A robot's bumper ring is guided at the front by pins that point inward over and under a 2 mm aluminium deck. One design serves both places, four per robot, 80 a year.

The datum is the ring's inner face, where the pin seats. An M2 countersunk screw comes through the ring on the pin's axis and reaches 4.5 mm into the pin. The axes lie 3.8 mm above and below the deck's mid-plane, and the pins should slide with about 0.3 mm of play on each side. The deck's edge is 6 mm from the ring at the upper pins, and 2.1 mm at the lower ones, where a lobe stands out. The ring moves 3 mm either way, at 45° to the pins, which is 2.1 mm along them.

Upper pins also hold a tension spring, which pulls sideways, 16.5 mm from the ring, with up to 2.5 N. Its open hook is 3 mm inside, with a 3.6 mm mouth, in 0.4 mm wire. It has to go on by hand and never slip off the end.

The play fixes the diameter: 3.8 mm less half the deck and 0.3 mm leaves a radius of 2.5 mm. So the pin is 5 mm drawn bar, used at its own size and smoothness. Stainless steel 303 cuts cleanly and slides on the aluminium deck without coating.

The spring sits in a neck 2 mm in diameter and 1.5 mm wide, centred 16.5 mm from the ring. The hook's 3.6 mm mouth passes the neck from the side, but the hook can't pass the 5 mm head. That head is 1.75 mm thick and makes the pin 19 mm long.

At the other end the M2 thread is 5.5 mm deep, 1 mm more than the screw needs. The spring tilts the pin with 2.5 × 16.5 = 41 N mm. On a seat of 2.2 mm radius, 19 N of screw tension holds that.

The model, in FreeCAD:

```python
"""Guide pin. It seats on the ring at z = 0."""

import FreeCAD as App
import Part
from FreeCAD import Vector

M2_CORE = 1.6
EDGE = 0.3  # edge break of turned pieces
PIN_D = 5
PIN_L = 19
PIN_THREAD, PIN_DRILL = 5.5, 7  # M2
SPRING_IN = 16.5  # from the ring to the middle of the neck
NECK_D, NECK_W = 2, 1.5  # the spring's hook goes on from the side, and is too small to pass the head

r = PIN_D / 2
pin = Part.makeCylinder(r, PIN_L)
pin = pin.makeChamfer(EDGE, [e for e in pin.Edges if isinstance(e.Curve, Part.Circle)])

neck = Vector(0, 0, SPRING_IN - NECK_W / 2)
groove = Part.makeCylinder(PIN_D, NECK_W, neck).cut(Part.makeCylinder(NECK_D / 2, NECK_W, neck))
pin = pin.cut(groove)

pin = pin.cut(Part.makeCylinder(M2_CORE / 2, PIN_DRILL))  # M2
pin = pin.cut(Part.makeCylinder(1, PIN_THREAD))

result = pin
Part.show(result)
```
